This part closes the 292 by 88 mm cable opening in a robot's base and carries everything that plugs in there. From the opening's centre, eight M5 screws hold it at x = ±54 and ±154, y = ±52, on a seal 326 by 120 mm. A power socket at x = 120 needs a 35 by 60 cut-out and M4 screws at ±16, ±41.5 about its own centre; a signal socket at x = -120 needs 35 by 48 and ±16, ±35. An M16 air union sits at 77, -28 and an M4 earth screw at 77, 26. A battery box takes M4 screws at 0, ±38, with pressed standoffs of 4.2 mm at x = -26 and 38, y = ±24, and a grommet with a 9 mm groove at -37, 20. Plugs are pulled by hand. Indoors, damp and dusty; 200 a year.

Every fitting sits on one plane, so a flat plate is enough, with no bends. I make it of S235, laser-cut and painted. The earth screw's thread and a 12 mm spot round it on the outer face are masked, because the strap's lug must sit on bare steel: paint under it could leave the plate unearthed, and live if a power lead came loose.

The thickness follows from the threads. The sockets, battery box and earth strap all screw into the plate itself, and 4 mm gives an M4 thread 5.7 turns. Only the air union then needs a nut behind the plate, whose back is out of reach once it is fitted.

The outline matches the seal, 326 by 120 mm with 6 mm corners, so the rubber is pressed over its whole width. The air union's hole is 16.2 mm and the battery lead's 9 mm, to suit the grommet's groove. The eight fixing holes are 5.5 mm. Cut-outs, clearance holes and the standoffs' seats all lie in one plane, and the threads are tapped afterwards.

CAD program (build123d, mm):

```python
"""Connector plate."""

import math
from dataclasses import dataclass, replace
from build123d import *

UP = Vector(0, 0, 1)
CLEARANCE = {3: 3.4, 4: 4.5, 5: 5.5, 6: 6.6, 8: 9, 10: 11, 12: 13.5, 16: 17.5}
COUNTERBORE = {4: 8, 5: 9.5, 6: 11, 8: 14, 10: 18, 12: 20, 16: 26}


def corners(x, y, z=0):
    return tuple(Vector(i * x, j * y, z) for i, j in ((1, 1), (-1, 1), (-1, -1), (1, -1)))


def spot(place, x=0, y=0, z=0):
    return (place * Pos(x, y, z)).position


def heading(place, x=0, y=0, z=1):
    return spot(place, x, y, z) - place.position


@dataclass(frozen=True)
class Holes:
    """Like holes from the points at, against the direction out. kind: tap, clear (for a screw), ream, bore or drill.
    sink: a counterbore or spot face that rises so far above those points."""
    kind: str
    size: float
    at: tuple
    out: Vector
    depth: float
    sink: float = 0
    through: bool = False
    sink_d: float = 0

    @property
    def d(self):
        return CLEARANCE[self.size] if self.kind == "clear" else self.size

    @property
    def counterbore(self):
        return self.sink_d or COUNTERBORE[self.size]

    def on(self, place):
        return replace(self, at=tuple(spot(place, *p) for p in self.at), out=heading(place, *self.out))

    def places(self, place=Location(), lift=0):
        return [place * Location(Plane(p + self.out * lift, z_dir=self.out)) for p in self.at]

    def tapped(self, depth, through=False):
        """The threads that these screws meet where they leave their clearance holes."""
        return Holes("tap", self.size, tuple(p - self.out * self.depth for p in self.at), self.out, depth, through=through)


PANEL_SIZE, PANEL_THICK, GASKET = (326, 120), 4, 2
PANEL_BOLTS = Holes("clear", 5, tuple(Vector(x, y, GASKET + PANEL_THICK) for x in (-154, -54, 54, 154) for y in (-52, 52)), UP, GASKET + PANEL_THICK)
PANEL_FACE, AIR_INLET = GASKET + PANEL_THICK, Vector(77, -28)
BULKHEADS = {"Air inlet": (16, 19, "push-in bulkhead union for 8 mm air hose, 10 bar"),
             "Air union": (14, 17, "push-in bulkhead union for 6 mm air hose, 10 bar"),
             "Gripper connector": (16, 19, "keyed circular bulkhead connector M16, 14 poles, 60 V 3 A, with its plug"),
             "Encoder connector": (12, 15, "screened circular bulkhead connector M12, A-coded, 8 poles, 30 V 2 A, with its plug"),
             "Motor connector": (17, 20, "keyed circular bulkhead connector M17, 6 poles and leading earth, 630 V 14 A, with its plug")}
SOCKETS = {"Socket": (Pos(120, 0, PANEL_FACE), 93, 60), "Signal socket": (Rot(0, 0, 180) * Pos(120, 0, PANEL_FACE), 80, 48)}
SOCKET_CUTOUT = 35
SOCKET_BOLTS = {name: Holes("clear", 4, corners(16, length / 2 - 5, 5), UP, 5) for name, (_, length, _) in SOCKETS.items()}
PANEL_EARTH = Holes("tap", 4, (Vector(77, 26, PANEL_FACE),), UP, PANEL_THICK, through=True)
BOARD_THICK = 1.6
STANDOFF = 10
STANDOFF_HOLE = 4.2
BOARD_PLACE = Pos(6, 0, GASKET + STANDOFF)  # outside the plate, under a cover of its own: the power leads stay shut in while the cell is changed
BATTERY_COVER = Pos(0, 0, PANEL_FACE)
BATTERY_FLANGE = (88, 3)
BATTERY_BOLTS = Holes("clear", 4, tuple(Vector(0, y, BATTERY_FLANGE[1]) for y in (-38, 38)), UP, BATTERY_FLANGE[1])
BATTERY_GROMMET, LEAD_GROMMET = Pos(-37, 20, GASKET), (4, 9, 12)  # bore, groove, outside
BOARD_HOLES = Holes("drill", 3.2, corners(32, 24, BOARD_THICK), UP, BOARD_THICK, through=True)
STANDOFF_HOLES = Holes("drill", STANDOFF_HOLE, tuple(spot(BOARD_PLACE, p.X, p.Y, PANEL_THICK - STANDOFF) for p in BOARD_HOLES.at), UP, PANEL_THICK, through=True)
PANEL_HOLES = [PANEL_EARTH, *(SOCKET_BOLTS[name].tapped(PANEL_THICK, True).on(place) for name, (place, _, _) in SOCKETS.items()),
               BATTERY_BOLTS.tapped(PANEL_THICK, True).on(BATTERY_COVER), STANDOFF_HOLES]


def outline(points, on=Plane.XY):
    """A polygon of (x, y) or (x, y, corner radius)."""
    points = list(points)
    if sum(a[0] * b[1] - a[1] * b[0] for a, b in zip(points, points[1:] + points[:1])) < 0:
        points.reverse()
    p, bends, edges = [Vector(c[0], c[1]) for c in points], [], []
    for a, b, c, (_, _, *radius) in zip(p[-1:] + p, p, p[1:] + p[:1], points):
        u, v = (a - b).normalized(), (c - b).normalized()
        half, r = math.radians(u.get_angle(v)) / 2, sum(radius)
        bends.append((b + u * r / math.tan(half), b + (u + v).normalized() * r * (1 / math.sin(half) - 1), b + v * r / math.tan(half)) if r else (b,))
    for bend, following in zip(bends, bends[1:] + bends[:1]):
        edges += [Edge.make_three_point_arc(*bend)] if len(bend) == 3 else []
        edges.append(Edge.make_line(bend[-1], following[0]))
    return on * Face(Wire(edges))


def oblong(width, height, radius, z=0):
    return outline([(p.X, p.Y, radius) for p in corners(width / 2, height / 2)], Plane.XY.offset(z))


def disc(d, z0, z1, mode=Mode.ADD):
    with Locations((0, 0, (z0 + z1) / 2)):
        Cylinder(d / 2, abs(z1 - z0), mode=mode)


def bore(d, z0, z1):
    disc(d, z0, z1, Mode.SUBTRACT)


def drill(*patterns):
    for holes in patterns:
        with Locations(*holes.places()):
            bore(holes.d, -holes.depth - holes.through, 0.5 * holes.through)
            if holes.sink:
                bore(holes.counterbore, 0, holes.sink)


def through(body, place, way, *points):
    """Points that a cable passes in one direction."""
    return [(body, spot(place, *p), heading(place, *way).normalized()) for p in points]


with BuildPart() as plate:
    extrude(oblong(*PANEL_SIZE, 6, GASKET), PANEL_THICK)
    for place, _, cutout in SOCKETS.values():
        extrude(place * oblong(SOCKET_CUTOUT, cutout, 3), -PANEL_THICK, mode=Mode.SUBTRACT)
    with Locations(BATTERY_GROMMET):
        bore(LEAD_GROMMET[1], 0, PANEL_THICK)
    with Locations(AIR_INLET):
        bore(BULKHEADS["Air inlet"][0] + 0.2, 0, 10)
    drill(PANEL_BOLTS, *PANEL_HOLES)

result = plate.part
```
